- Long wall of a ventilated equipment box on a mobile robot; the same part serves both sides.
- Datum: middle of the lower edge, outside.
- Box: 340 x 256 mm outside, walls 309 mm high under a lid.
- Floor: a flange 19 mm high lies against the wall's inside, for spot welding.
- End walls: flat sheets, 247.6 mm wide, set 1.2 mm inside the box's outline, to be joined at the corners.
- Lid rail inside, from 254 mm high to the wall's top: four M4 screws, ±94 mm, at 264 and 285 mm high.
- A bought 12 mm blanking plug, 146 mm to one side, 28 mm high.
- Units inside give off roughly 70 W, without a fan. Drips from above must stay out.
- Passengers touch it, and may push with 100 N at the top.
- 400 a year.

About 70 W without a fan needs openings, and drips rule out plain ones. Fifteen louvres, each 78 mm long and 4 mm proud, open downward: air passes through a gap of about 2.8 mm, and water runs off over them. They lie from 153 to 239 mm up, above the floor's flange and below the lid rail.

The wall is 1.2 mm DC01 steel, which spot welds well. Holes and louvres are made on a turret press with standard tools, and the brake adds two bends. These turn a 22 mm return at each end. It laps the end wall by nearly 18 mm, enough for a row of spot welds, and gives the box a rounded corner. The returns also stiffen the panel against a push.

Hands reach the edges and the louvres' lips, so these are broken 0.3 mm, by brushing, before the powder coat.

The part in CadQuery (millimetres):

```python
"""Box side, with z upward and its outside facing -y. The brief's datum lies at (0, -128, 556)."""

import cadquery as cq

SIDES = (-1, 1)  # left, right
CLEAR = {3: 3.4, 4: 4.5, 5: 5.5, 6: 6.6, 10: 11}  # clearance holes by thread
EDGE_BREAK = 0.3  # on the cut edges of sheet that a hand can reach
SHEET_T = 2
BOX_SIZE, BOX_Z, BOX_TOP, BOX_T, BOX_BEND_R, BOX_RETURN = (340, 256), 556, 867, 1.2, 2.5, 22
BOX_WALL_H = BOX_TOP - BOX_Z - SHEET_T
LOUVRE, LOUVRE_PITCH, LOUVRE_COUNT, LOUVRE_TOP = (78, 10, 4), (98, 19), (3, 5), 790
RAIL_SCREWS = [(i * 94, z) for i in SIDES for z in (841, 820)]
BLANK_AT, BLANK_D = (146, 584), 12

LOUVRES = [(LOUVRE_PITCH[0] * (i - (LOUVRE_COUNT[0] - 1) / 2), LOUVRE_TOP - LOUVRE_PITCH[1] * k) for i in range(LOUVRE_COUNT[0])
    for k in range(LOUVRE_COUNT[1])]


def block(inset, r):
    """The box side as a solid block, inset from its outer faces, with its bends rounded to r."""
    return (
        cq.Workplane(origin=(0, -BOX_SIZE[1] / 2 + inset, BOX_Z))
        .box(BOX_SIZE[0] - 2 * inset, BOX_RETURN - inset, BOX_WALL_H, centered=(True, False, False))
        .edges("|Z and <Y")
        .fillet(r)
    )


def hood(sink):
    """One louvre, open toward -y, on a sheet whose outer face is z = 0."""
    long, wide, high = LOUVRE
    ends = (
        cq.Workplane("XZ")
        .polyline([(-long / 2, -sink), (long / 2, -sink), (long / 2 - high, high - sink), (high - long / 2, high - sink)])
        .close()
        .extrude(wide / 2, both=True)
    )
    return (
        cq.Workplane("YZ")
        .polyline([(-wide / 2, -sink), (wide / 2, -sink), (-wide / 2, high - sink)])
        .close()
        .extrude(long / 2, both=True)
        .intersect(ends)
    )


# bent sheet, with its outline chamfered on both faces
side = block(0, BOX_BEND_R + BOX_T).cut(block(BOX_T, BOX_BEND_R))
side = (
    side.edges(">Y or >Z or <Z")
    .filter(lambda edge: abs(edge.Length() - BOX_T) > 0.01)
    .chamfer(EDGE_BREAK)
)

# holes
wall = cq.Workplane("XZ", origin=(0, -BOX_SIZE[1] / 2, 0))
side = side.cut(wall.pushPoints(RAIL_SCREWS).circle(CLEAR[4] / 2).extrude(-BOX_T))
side = side.cut(wall.pushPoints([BLANK_AT]).circle(BLANK_D / 2).extrude(-BOX_T))

# louvres
outer = hood(0).faces("<Y").edges("not <Z").chamfer(EDGE_BREAK).val()
inner = hood(BOX_T).val()
side = side.union(wall.pushPoints(LOUVRES).eachpoint(lambda loc: outer.moved(loc), True))
side = side.cut(wall.pushPoints(LOUVRES).eachpoint(lambda loc: inner.moved(loc), True))

result = side
```
